A quadcopter's right rear arm rises toward its hinge and is open below; this piece shuts it and keeps two 0.8 mm leads inside. All sizes in mm from the rotor axis at the pod's rim: x outboard, y to the nose, z up.

- Arm: inner faces at y ±4.8 at the lower edge, leaning in by 1° toward the top. The tail-side one moves in to about −0.1 between x −58 and −70. The nose-side wall reaches down to z 1.9, the tail-side wall to z 4.1. From x −56.8 to −69.5 the underside climbs from z 1.9 to 10.2.
- Hinge drum: radius 5.4 at (−77.7, 3.8).
- Posts for 1.4 screws: ends at z 7.6 at (−42, 0) and z 6.4 at (−54, 0). A 1.2 thick tongue of the motor's cover, which ends at x −38.5, lies under the first.
- Body ledge, passing below as the arm folds: z 10.15 beside the hinge and up to 5 from it toward the craft's nose, falling to z 8.2 at 7.5 and level from there to 11.

It sees finger pressure only. Yearly quantity: 100,000.

I let the cover sit between the arm's walls, with about 0.18 mm each side in the flat and, as the walls lean in, 0.07 mm at the top of the slope, so the deeper nose-side wall hides it. Its underside lies at z 4.1, level with the tail-side wall.

From x −60 it follows the arm's climb to z 10.2 and ends in a hollow of 5.55 mm radius round the drum. That slope also keeps it above the body's ledge when the arm folds.

It carries almost no load, so it is a plain bent sheet, 1.1 mm thick in the flat and about 1.3 mm on the slope. ABS, injection moulded, matches the arm, and the shape leaves a straight-pull tool.

Two bosses rise to z 6.4. At x −54 the boss meets its post; at x −42 it presses the tongue against the other post, and one screw then fixes both covers. The screw heads sit in pockets up to z 5.4.

CAD program (FreeCAD, mm):

```python
"""Rear root cover right."""

import math
import FreeCAD as App
import Part
from FreeCAD import Vector

THIN = 1.1  # walls of the arm and its covers
RIB_DRAFT = 0.6
SEAM = 0.1  # gap at a cover's edge
SMALL_CLEAR = 1.6
SMALL_HEAD = 3
ARM_HALF = 5.9
REAR_SEAM, REAR_TOP = 1.9, 15
REAR_ROOT = (-77.7, -3.8)
REAR_NECK = (-58, -70)
CRANK_LOW, CRANK_HIGH = (-56.8, -69.5), (-60.5, -69)  # the rear arm climbs between these, below and above
REAR_ROOT_Z = 10.2
COVER_SCREWS = [(-42, 0), (-54, 0)]
COVER_LOW, COVER_LIFT = 1.9, 2.2  # the screw seats are drawn for an underside at 1.9 and lifted by 2.2, to this cover's 4.1
COVER_SEAT = 3.2
COVER_BOSS_TOP = 4.2
CRADLE_END = -38.5
DRUM_R = 5.4
DRUM_H = 8.3


def tan(degrees):
    return math.tan(math.radians(degrees))


def peg(at, root, tip, d):
    """A drafted boss or cored hole along z, d across at its tip."""
    height = tip - root
    return Part.makeCone(d / 2 + height * tan(RIB_DRAFT), d / 2, height, Vector(*at, root))


def bore(at, z0, z1, d):
    """A short hole or post along z, without draft."""
    return Part.makeCylinder(d / 2, z1 - z0, Vector(*at, z0))


def inward(points, by):
    """An anticlockwise outline with every side moved inward."""
    out = []
    for a, b, c in zip(points[-1:] + points[:-1], points, points[1:] + points[:1]):
        m, n = (Vector(p[1] - q[1], q[0] - p[0], 0).normalize() for p, q in ((a, b), (b, c)))
        corner = Vector(b[0], b[1], 0) + (m + n) * (by / (1 + m.dot(n)))
        out.append((corner.x, corner.y))
    return out


def prism(points, direction):
    return Part.Face(Part.makePolygon(points + points[:1])).extrude(direction)


def slab(points, z0, z1):
    """A prism along z on an outline."""
    return prism([Vector(x, y, z0) for x, y in points], Vector(0, 0, z1 - z0))


def brick(x0, x1, y0, y1, z0, z1):
    return Part.makeBox(x1 - x0, y1 - y0, z1 - z0, Vector(x0, y0, z0))


def across(profile, y0, y1):
    """An (x, z) profile drawn along y."""
    return prism([Vector(x, y0, z) for x, z in profile], Vector(0, y1 - y0, 0))


def arm_outline(root, neck, end=-8):
    back = root[1] + DRUM_R - 0.4
    return [(root[0], -ARM_HALF), (end, -ARM_HALF), (end, ARM_HALF), (neck[0], ARM_HALF), (neck[1], back), (root[0], back)]


def crank(low, high, start=0):
    """The rear arm from the side: so far above its underside, and so far below its top."""
    root_top = REAR_ROOT_Z + DRUM_H
    return across([(start, REAR_SEAM + low), (start, REAR_TOP - high), (CRANK_HIGH[0] - high / 5, REAR_TOP - high), (CRANK_HIGH[1] - high / 5, root_top - high), (-90, root_top - high),
                   (-90, REAR_ROOT_Z + low), (CRANK_LOW[1] + low / 3, REAR_ROOT_Z + low), (CRANK_LOW[0] + low / 3, REAR_SEAM + low)], -20, 20)


def cover_screw_seats():
    """Bosses, and the holes through them, for the two screws of a root cover."""
    bosses = [peg(at, COVER_LOW + THIN / 2, COVER_BOSS_TOP, SMALL_HEAD + 2) for at in COVER_SCREWS]
    holes = [hole for at in COVER_SCREWS for hole in (peg(at, COVER_LOW - 0.1, COVER_SEAT, SMALL_HEAD), bore(at, COVER_LOW, COVER_BOSS_TOP + 1, SMALL_CLEAR))]
    return bosses, holes


def make_rear_root_cover_left():
    bosses, holes = cover_screw_seats()
    strip, low = inward(arm_outline(REAR_ROOT, REAR_NECK), THIN + 0.25), COVER_LOW + COVER_LIFT
    cover = slab(strip, 0, REAR_TOP)
    cover = cover.common(crank(0, 0, CRADLE_END - SEAM)).common(brick(-90, 0, -9, 9, low, 20))
    cover = cover.cut(crank(THIN * 1.2, -1).common(brick(-90, 0, -9, 9, low + THIN, 20)))
    cover = cover.cut(bore(REAR_ROOT, 0, REAR_TOP, 2 * DRUM_R + 0.3))
    lift = Vector(0, 0, COVER_LIFT)
    for boss in bosses:
        cover = cover.fuse(boss.translated(lift))
    for hole in holes:
        cover = cover.cut(hole.translated(lift))
    return cover.removeSplitter()


piece = make_rear_root_cover_left()

result = piece.mirror(Vector(0, 0, 0), Vector(0, 1, 0))
Part.show(result)
```
